A hand knob raises and lowers a welding torch through 90 mm by means of a rack cut in a round bar. Design the toothed shaft between knob and rack, for 300 machines a year.

The rack is module 1 with 20° flanks. Its pitch line is 8.5 mm from the bar's axis and the shaft's axis 15.7 mm from that same axis; the teeth are 11 mm wide at their tips. Along the shaft, with the bar's axis as zero, the housing is 17 mm in bore from −8.1 mm on. An 8 mm bearing bore runs from there to −16 mm. On the other side, a bush with a 10 mm bore lies from 10.2 to 26 mm. The knob has a 10 mm bore from 26.2 to 48.2 mm and an M4 set screw at 37.2 mm. The hand applies up to 2 N m. Dust gets in.

The shaft axis is 15.7 − 8.5 = 7.2 mm from the rack's pitch line. Fourteen teeth of module 1 have a pitch radius of 7 mm, so a profile shift of 0.2 fills the distance. It also prevents the undercut that 14 plain teeth would have. One turn moves the bar 44 mm, so the whole travel takes about two turns.

Shaft and teeth are one piece of C45, turned and then hobbed. The tooth roots are 11.9 mm across, larger than the 9.96 mm shaft, so the hob runs out freely. At 2 N m the tooth force is about 286 N, roughly 80 MPa at the tooth root over 11 mm.

The teeth run from −8 to 10 mm, wider than the rack, and their ends locate the shaft between housing and bush. A 7.95 mm tail turns in the small bore. A flat 8 mm long takes the knob's set screw.

The model, in FreeCAD:

```python
"""Height pinion."""

import math
import FreeCAD as App
import Part
from FreeCAD import Vector

RACK_MODULE, PINION_TEETH, PINION_SHIFT, RACK_PLAY = 1, 14, 0.2, 0.08
PINION_Z, PINION_SHAFT, PINION_TIP, PINION_END, CENTRE_HOLE, PINION_TAILS = (-8, 10), 10, 8, 46, 2.5, {"cross": -30, "height": -13}
HOUSING_TOP = 21
COLLAR_T = 5
KNOB_AT = HOUSING_TOP + COLLAR_T + 0.2
KNOB_SCREW = 11


def polar(r, angle, z):
    return Vector(r * math.cos(math.radians(angle)), r * math.sin(math.radians(angle)), z)


def centre_hole(d, mouth, way):
    return Part.makeCone(d / 2, 0, d / 2 * math.sqrt(3), mouth, way)


def gear_teeth(m, count, shift, play, low, high):
    """Involute teeth of 20 degrees, tooth 0 on the x axis, between two heights."""
    pitch, pressure, step = m * count / 2, math.radians(20), 360 / count
    base, root, tip = pitch * math.cos(pressure), pitch + m * (shift - 1.25), pitch + m * (shift + 1)
    involute = lambda a: math.tan(a) - a
    half = lambda r: math.degrees((m * (math.pi / 2 + 2 * shift * math.tan(pressure)) - play) / (2 * pitch) + involute(pressure) - involute(math.acos(min(base / r, 1))))
    radii, blend = (base, (base + tip) / 2 - m / 8, tip), half(base)
    edges = []
    for k in range(count):
        middle = k * step
        rising = [polar(r, middle - half(r), low) for r in radii]
        falling = [polar(r, middle + half(r), low) for r in reversed(radii)]
        root_start = polar(root, middle - blend, low)
        root_end = polar(root, middle + blend, low)
        next_root = polar(root, middle + step - blend, low)
        edges += [
            Part.LineSegment(root_start, rising[0]).toShape(),
            Part.Arc(*rising).toShape(),
            Part.Arc(rising[-1], polar(tip, middle, low), falling[0]).toShape(),
            Part.Arc(*falling).toShape(),
            Part.LineSegment(falling[-1], root_end).toShape(),
            Part.Arc(root_end, polar(root, middle + step / 2, low), next_root).toShape(),
        ]
    return Part.Face(Part.Wire(edges)).extrude(Vector(0, 0, high - low))


PINION_FLAT = (KNOB_AT + KNOB_SCREW - 4, KNOB_AT + KNOB_SCREW + 4), PINION_SHAFT / 2 - 0.7

which = "height"
c = 0.3

teeth = gear_teeth(RACK_MODULE, PINION_TEETH, PINION_SHIFT, RACK_PLAY, *PINION_Z)

tail_r, tail_z = (PINION_TIP - 0.05) / 2, PINION_TAILS[which]
tail_chamfer = Part.makeCone(tail_r - c, tail_r, c, Vector(0, 0, tail_z))
tail = Part.makeCylinder(tail_r, PINION_Z[0] - tail_z - c, Vector(0, 0, tail_z + c))

shaft_r = (PINION_SHAFT - 0.04) / 2
shaft = Part.makeCylinder(shaft_r, PINION_END - c - PINION_Z[1], Vector(0, 0, PINION_Z[1]))
shaft_chamfer = Part.makeCone(shaft_r, shaft_r - c, c, Vector(0, 0, PINION_END - c))

pinion = teeth.multiFuse([tail, tail_chamfer, shaft, shaft_chamfer]).removeSplitter()

# flat for the set screw
(flat_low, flat_high), flat_y = PINION_FLAT
flat = Part.makeBox(PINION_SHAFT, PINION_SHAFT - flat_y, flat_high - flat_low, Vector(-PINION_SHAFT / 2, flat_y, flat_low))
pinion = pinion.cut(flat)
pinion = pinion.cut(centre_hole(CENTRE_HOLE, Vector(0, 0, PINION_END), Vector(0, 0, -1)))

result = pinion.removeSplitter()
Part.show(result)
```
